Each end of four AAA cells needs a sprung contact to the circuit board: 800,000 a year, one shape for both poles.

Datum: the end wall of the cell's well, y into the well, z up from the controller's back. The cell's axis is at z = 7 and its end at y = 2.25; the shortest cells end at 2.75. The well's roof starts at z = 12.6 and is open through a window 7 wide that reaches 4 in from the wall. The board's underside is at 16.9 and it is 1.6 thick, with a 1.8 mm plated hole at y = −1.9. Key switches stand on the board close by on the well's side of that hole.

Current is up to 0.15 A. Cells are changed by hand and pushed in carelessly, and their push must not load the solder joint.

At 800,000 a year this is a stamped and bent strip. Phosphor bronze springs well and conducts, and nickel keeps the surface sound. The strip is 0.2 thick and 6 wide.

The back lies flat on the well's wall, so the wall takes the cell's push. At z = 1.9 the strip folds forward and rises, leaning 16° into the well, to a crest at z = 7. Unloaded, the crest stands about 0.65 inside a normal cell's end, so it still presses by 0.15 on the shortest. I estimate 2.8 N; at the fold that is 2.8 x 5.1 / 0.04 = 357 MPa, which asks for hard strip. If a cell is rammed in, the tip lands on the back before the fold takes a set.

Above the well a 2 mm foot lies under the board and carries the tail outward to its hole, clear of the switches. The tail narrows to 1.5 and stands 1 mm through for soldering.

The model, in CadQuery:

```python
"""Cell contact."""

from math import cos, radians, sin, tan
import cadquery as cq

GRIP_BOARD_Z, GRIP_BOARD_T = 16.9, 1.6
GRIP_BOARD_TOP = GRIP_BOARD_Z + GRIP_BOARD_T
AAA_Z = 7
WELL_TOP = 12.6
STRIP_T, STRIP_W, STRIP_TAIL, STRIP_R = 0.2, 6, 1.5, 0.5
STRIP_FOLD, STRIP_FOLD_Z, STRIP_TIP, STRIP_LEAN, STRIP_RETURN = 1.3, 1.9, 3, 16, 25
STRIP_FOOT, STRIP_SHOULDER = 2, 0.8  # a foot under the board sets the tail outward, clear of the key switches; it widens this far from the tail


def lean(z0, z1, draft):
    return abs(z1 - z0) * tan(radians(draft))


def strip_path():
    """The corners of a cell contact's middle line, as (y, z): tail, the two corners of the foot and of the fold, crest and tip."""
    back, front = STRIP_T / 2, STRIP_T / 2 + STRIP_FOLD
    tail, foot = back - STRIP_FOOT, GRIP_BOARD_Z - STRIP_T / 2
    crest = (front + lean(STRIP_FOLD_Z, AAA_Z, STRIP_LEAN), AAA_Z)
    tip = (-STRIP_TIP * sin(radians(STRIP_RETURN)), STRIP_TIP * cos(radians(STRIP_RETURN)))
    return [(tail, GRIP_BOARD_TOP + 1), (tail, foot), (back, foot), (back, STRIP_FOLD_Z), (front, STRIP_FOLD_Z), crest, (crest[0] + tip[0], crest[1] + tip[1])]


def make_cell_contact():
    """A leaf folded back on itself. Its back lies on the well's end wall, which takes the cell's push, so the soldered tail carries only current.
    The crest is drawn 0.65 into the cell, so that it still presses on the shortest one; the tip lands on the back before the fold can take a set."""
    path = strip_path()
    tail, top = path[0]
    line = cq.Wire.makePolygon([cq.Vector(0, y, z) for y, z in path]).fillet(STRIP_R + STRIP_T / 2)
    strip = cq.Workplane("XY", origin=(0, tail, top)).rect(STRIP_W, STRIP_T).sweep(line)

    x = (STRIP_TAIL / 2 + STRIP_W) / 2
    y = tail + (STRIP_SHOULDER - STRIP_T) / 2
    sides = (
        cq.Workplane("XY", origin=(0, 0, WELL_TOP))
        .pushPoints([(-x, y), (x, y)])
        .rect(STRIP_W - STRIP_TAIL / 2, STRIP_SHOULDER + STRIP_T)
        .extrude(top - WELL_TOP)
    )
    return strip.cut(sides)


result = make_cell_contact()
```
